Wi-Fi aerials on a transport vehicle must not be knocked off by the racks it drives under, so this part shelters one in each side of the cabinet; 400 a year. The cabinet's wall is 1.5 mm sheet with an opening 260 mm long and 58 mm high, which stands on the cabinet's floor. The aerial screws in through a 6 mm threaded socket. Folded flat, it reaches 152 mm from the socket's axis, is 22 mm wide and stands 22 mm off its seat; fingers must get round it to swing it out. Its socket and nut need 9 mm behind the seat. Inside the cabinet, cables pass 72 mm behind the wall's outer face. The part is painted with the cabinet.

A box open to the outside suits the opening, and the cabinet's floor already closes it below. So the part is only a back wall with a roof and two ends, laser cut from 1.5 mm DC01 and folded up. The roof and ends widen past the bends to meet at the corners, where they are welded. Their edges then butt against the inside of the cabinet's wall.

The back lies 50 mm behind the wall's outer face. The folded aerial stays 28 mm inside that face, with room for fingers, and its socket still ends 13 mm short of the cables.

The 6.6 mm hole is 58 mm to one side of the middle and 30 mm above the floor. The aerial's tip then ends 36 mm from the far end, and the blade is near mid-height, with 19 mm below and 17 mm above.

The part in OpenSCAD (millimetres):

```openscad
// Aerial pocket.

$fn = 96;
eps = 0.01;

CABINET_FOOT = 280;
SKIN = 2;  // sheet of the cabinet's floor
SHELL = 1.5;  // sheet of the cabinet's walls
SLIP = 0.2;  // gap between the ends' upper edges and the roof
POCKET_L = 260;
POCKET_TOP = 340;
POCKET_DEEP = 50;
AERIAL_X = -58;
AERIAL_Z = 312;
CLEAR_M6 = 6.6;  // ISO 273 medium

SHELL_Z = CABINET_FOOT + SKIN;

function arc(center, r, from, to, steps = $fn / 4) =
    [for (i = [0:steps]) let (a = from + (to - from) * i / steps) center + r * [cos(a), sin(a)]];

// Section of a sheet bent up at its far end, measured along its inner faces; the inside radius is one thickness.
module bent_section(length, reach, thickness) {
    center = [length - thickness, thickness];
    polygon(concat(
        [[0, 0]],
        arc(center, thickness, -90, 0),
        [[length, reach], [length + thickness, reach]],
        arc(center, 2 * thickness, 0, -90),
        [[0, -thickness]]
    ));
}

// From the foot of its back wall's face; roof and ends are folded toward +z.
module wall_pocket(deep) {
    top = POCKET_TOP - SHELL_Z;
    reach = deep - SHELL;

    // back wall and ends
    translate([0, top - 2 * SHELL, 0])
        rotate([90, 0, 0])
            linear_extrude(top - 2 * SHELL)
                for (side = [0, 1])
                    mirror([side, 0])
                        bent_section(POCKET_L / 2, reach, SHELL);

    // back wall and roof
    rotate([90, 0, 90])
        linear_extrude(POCKET_L - 4 * SHELL, center = true)
            bent_section(top, reach, SHELL);

    // roof and ends widen past the bends, to close the corners for welding
    translate([-POCKET_L / 2, top, 2 * SHELL])
        cube([POCKET_L, SHELL, reach - 2 * SHELL]);
    for (x = [-POCKET_L / 2 - SHELL, POCKET_L / 2])
        translate([x, 0, 2 * SHELL])
            cube([SHELL, top - SLIP, reach - 2 * SHELL]);
}

difference() {
    wall_pocket(POCKET_DEEP);
    translate([AERIAL_X, AERIAL_Z - SHELL_Z, -SHELL - eps])
        cylinder(d = CLEAR_M6, h = SHELL + 2 * eps);  // SMA bulkhead
}
```
